Close the undriven end of a ball screw slide and carry the tail of its screw. Measured from the slide's underside and centreline, the screw axis is at 38 mm height. The tail runs in a 26 x 8 mm ball bearing that must float lengthwise, and ends 11 mm beyond the slide's end face. That face is 170 mm wide and, with its cover, 97 mm high. It has M3 threads 71 mm out at 7 mm height, 81.5 out at 54 and 53 out at 90.5, on both sides, and 5 mm pins standing out 5 mm, 52 out at 8. A rubber buffer with an M4 stud sits 36 out at 53 and may be pushed with 340 N. Grinding dust is about, and gets into the slide by an 11.5 mm high slot along each side. Yearly need: 200.

I mill this from 6061 plate, 14 mm thick, in the 170 x 97 mm outline of the slide's end with its upper corners sloped and rounded.

The bearing seat is 26 mm across and 8.3 mm deep, which leaves the bearing 0.3 mm to float. Behind it a 20 mm bore goes on to 12 mm depth, 1 mm past the screw's tail. The last 2 mm of plate stays closed and keeps dust out from that end. The bearing's other face is open to the slide and its dust, so the bearing must be a 6000-2RS, with a seal on both faces.

Two reamed 5.02 mm holes slip over the pins, so the pins and not the screws set the bearing on the screw's axis. Six clearance holes take M3 screws. If one of them took the whole 340 N buffer push, it would see 340 / 5.03 = 68 MPa. The buffer's M4 thread is blind. The cap is anodised, but for the bearing seat, bored to 26 H7, and the two pin holes, which are masked: a 10 µm film would narrow each bore by about 0.01 mm, and the bearing could then bind instead of floating.

The model, in CadQuery:

```python
"""Wide idle cap."""

import cadquery as cq

PITCH = {4: 0.7}
TAP_DRILL = {4: 3.3}
CLEARANCE = {3: 3.4}
LEAD_IN = 0.5
DOWEL_OUT = 5
DOWEL_SLIP, DOWEL_DRILL = 5.02, 4.9

w = 170
h = 97
floor = 14
wall_h = 66
gauge = 52  # from the middle to each rail

STAGE_WALL = 7
SEAT = 2
SCREW_H = 24
PORT_IN = 32
PORT_DOWN = 6.5
IDLE_CAP_T = 14
TAIL_L = 11
FLOAT_D = 26
FLOAT_W = 8

seat_z = floor + SEAT
axis_z = floor + SCREW_H


def both(size, about=0):
    return (about - size, about + size)


base_ports = [(y, floor / 2) for y in both(w / 2 - 14)] + [
    (y, wall_h - 12) for y in both((w - STAGE_WALL) / 2)
]
cover_ports = [(y, h - PORT_DOWN) for y in both(w / 2 - PORT_IN)]
cap_dowels = [(y, seat_z / 2) for y in both(gauge)]
along_screw = [(0, axis_z)]
cap_buffer = [(36, axis_z + 15)]

end_cap = (
    cq.Workplane("YZ")
    .polyline(
        [
            (w / 2, 0),
            (w / 2, wall_h + 4),
            (w / 2 - 14, h),
            (-(w / 2 - 14), h),
            (-w / 2, wall_h + 4),
            (-w / 2, 0),
        ]
    )
    .close()
    .extrude(IDLE_CAP_T)
)
end_cap = end_cap.edges("|X").filter(lambda e: e.Center().z > wall_h).fillet(12)
end_cap = end_cap.edges("|X").edges("<Z").fillet(1)

outside = cq.Workplane("YZ", origin=(IDLE_CAP_T, 0, 0))
end_cap = (
    end_cap.copyWorkplane(outside)
    .pushPoints(base_ports + cover_ports)
    .hole(CLEARANCE[3])
)

# A seat with a lead-in.
idle_cap = (
    end_cap.copyWorkplane(outside)
    .pushPoints(along_screw)
    .hole(FLOAT_D, FLOAT_W + 0.3)
    .faces(">X")
    .edges(cq.selectors.RadiusNthSelector(-1))
    .chamfer(LEAD_IN)
)
idle_cap = (
    idle_cap.copyWorkplane(outside)
    .pushPoints(along_screw)
    .hole(FLOAT_D - 6, TAIL_L + 1)
)

# Blind threads, drilled three pitches deeper.
idle_cap = (
    idle_cap.copyWorkplane(outside)
    .pushPoints(cap_buffer)
    .hole(4, 7)
    .pushPoints(cap_buffer)
    .hole(TAP_DRILL[4], 7 + 3 * PITCH[4])
)

# For dowels: blind.
result = (
    idle_cap.copyWorkplane(outside)
    .pushPoints(cap_dowels)
    .hole(DOWEL_SLIP, DOWEL_OUT + 1)
    .pushPoints(cap_dowels)
    .hole(DOWEL_DRILL, DOWEL_OUT + 2)
)
```
